The moving part of a six-port oil valve joins two feed grooves to two of four ports. Datum: its axis, centred position; z = 0 where it rests on the lower plate.

- Chamber: 12.2 mm across, 3 mm high. End play 0.004 to 0.006 mm.
- Below: two grooves 1.5 wide at radius 4.3, from 0 to 90° and 180 to 270°, each at up to 20 bar.
- Above: 1.5 mm ports at radius 4.3, at 0, 90, 180 and 270°; the one at 0° is slanted and opens 1.73 mm long radially. All shut at centre; opposite pairs open at +45° and -45°.
- Stem bore: 3 mm, down to z = -6, with a 3 x 1 O-ring in a 4.6 mm gland just under the disc.
- Drive: a bronze slot along y, 1.6 wide, from z = -6.5 to -8.5, with a 0.3 mm lead-in at its mouth. Its height may vary by 0.3 mm.
- Drive torque: 0.07 N·m lasting, 0.2 N·m at stall. Oil thrust must leave it able to turn.
- 1,000 a year.

Two sliding faces under pressure and a thin stem call for hard steel: stainless 420, turned in one piece from bar, milled, hardened, ground and lapped. The disc is 11.8 x 2.995 mm, paired with its chamber for 0.005 mm of play.

Two 1.5 mm holes at 45 and 225° stay over their grooves through the whole travel and meet the ports at each end.

A groove pushes up on 11.9 mm², 24 N at 20 bar. So each hole also feeds a pocket 0.3 mm deep in the top face, about 10.8 mm² with the hole, which pushes back with 22 N. The pockets lie inside the circle of ports and leave at least 0.68 mm of land when all are shut.

The stem is 2.97 mm, with a 0.4 mm fillet under the disc that lies inside the gland. It ends at z = -8.1, 0.4 mm above the slot's floor. Two flats leave a tang 1.58 mm thick. With the slot 0.3 mm low, 1.0 mm of its flank still bears below the lead-in. The 0.3 mm chamfer at the stem's end narrows the flank there from 2.5 to 1.8 mm, so it is worth 0.9 mm at full width and bears at stall with 6 x 200 ÷ (0.9 x 2.5²), about 210 MPa.

The part in FreeCAD (millimetres):

```python
"""Rotor. Disc with two through holes and their balancing pockets, and its stem with the tang. z = 0 is the disc's underside."""

import FreeCAD as App
import Part
from FreeCAD import Vector
from math import asin, cos, degrees, radians, sin

LEAD_IN = 0.3
SPACER_T = 3
PORT_R = 4.3
PASSAGE_D = 1.5
TRAVEL = 45                         # each way from the closed centre
STEM_BORE = 3
DISC_D, END_PLAY, DISC_EDGE = 11.8, 0.005, 0.1
DISC_T = SPACER_T - END_PLAY
POCKET_R, POCKET_SWEEP, POCKET_DEPTH = 2, 110, 0.3
STEM_D, STEM_L, STEM_FILLET = STEM_BORE - 0.03, 8.1, 0.4
SLIDE_PLAY = 0.02
SLIDER_SLOT = 1.6
TANG_T, TANG_L = SLIDER_SLOT - SLIDE_PLAY, 2
DISC_HOLES = [(j * PORT_R * cos(radians(TRAVEL)), j * PORT_R * sin(radians(TRAVEL))) for j in (1, -1)]


def polar(r, angle, z=0):
    return Vector(r * cos(radians(angle)), r * sin(radians(angle)), z)


def pocket():
    """Arc slot with the passage out to the port, symmetric about +x."""
    z = DISC_T - POCKET_DEPTH
    w = PASSAGE_D / 2
    inner, outer = POCKET_R - w, POCKET_R + w
    half = POCKET_SWEEP / 2
    neck = degrees(asin(w / outer))     # where the passage leaves the slot
    port_a, port_b = Vector(PORT_R, w, z), Vector(PORT_R, -w, z)
    outline = [
        Part.LineSegment(port_a, polar(outer, neck, z)),
        Part.Arc(polar(outer, neck, z), polar(outer, (neck + half) / 2, z), polar(outer, half, z)),
        Part.Arc(polar(outer, half, z), polar(POCKET_R, half, z) + polar(w, half + 90), polar(inner, half, z)),
        Part.Arc(polar(inner, half, z), polar(inner, 0, z), polar(inner, -half, z)),
        Part.Arc(polar(inner, -half, z), polar(POCKET_R, -half, z) + polar(w, -half - 90), polar(outer, -half, z)),
        Part.Arc(polar(outer, -half, z), polar(outer, -(neck + half) / 2, z), polar(outer, -neck, z)),
        Part.LineSegment(polar(outer, -neck, z), port_b),
        Part.LineSegment(port_b, port_a),
    ]
    face = Part.Face(Part.Wire([c.toShape() for c in outline]))
    return face.extrude(Vector(0, 0, POCKET_DEPTH))


disc = Part.makeCylinder(DISC_D / 2, DISC_T)
disc = disc.makeChamfer(DISC_EDGE, [e for e in disc.Edges if isinstance(e.Curve, Part.Circle)])

stem = Part.makeCylinder(STEM_D / 2, STEM_L, Vector(0, 0, -STEM_L))
stem_end = [e for e in stem.Edges
            if isinstance(e.Curve, Part.Circle) and abs(e.CenterOfMass.z + STEM_L) < 1e-4]
stem = stem.makeChamfer(LEAD_IN, stem_end)

rotor = disc.fuse(stem).removeSplitter()
stem_root = [e for e in rotor.Edges
             if isinstance(e.Curve, Part.Circle)
             and abs(e.Curve.Radius - STEM_D / 2) < 1e-4 and abs(e.CenterOfMass.z) < 1e-4]
rotor = rotor.makeFillet(STEM_FILLET, stem_root)

for x, y in DISC_HOLES:
    rotor = rotor.cut(Part.makeCylinder(PASSAGE_D / 2, DISC_T + 2, Vector(x, y, -1)))

for angle in (TRAVEL, TRAVEL + 180):
    rotor = rotor.cut(pocket().rotated(Vector(0, 0, 0), Vector(0, 0, 1), angle))

# flats of the tang
for x in (TANG_T / 2, -TANG_T / 2 - STEM_D):
    rotor = rotor.cut(Part.makeBox(STEM_D, 2 * STEM_D, TANG_L, Vector(x, -STEM_D, -STEM_L)))

result = rotor.removeSplitter()
Part.show(result)
```
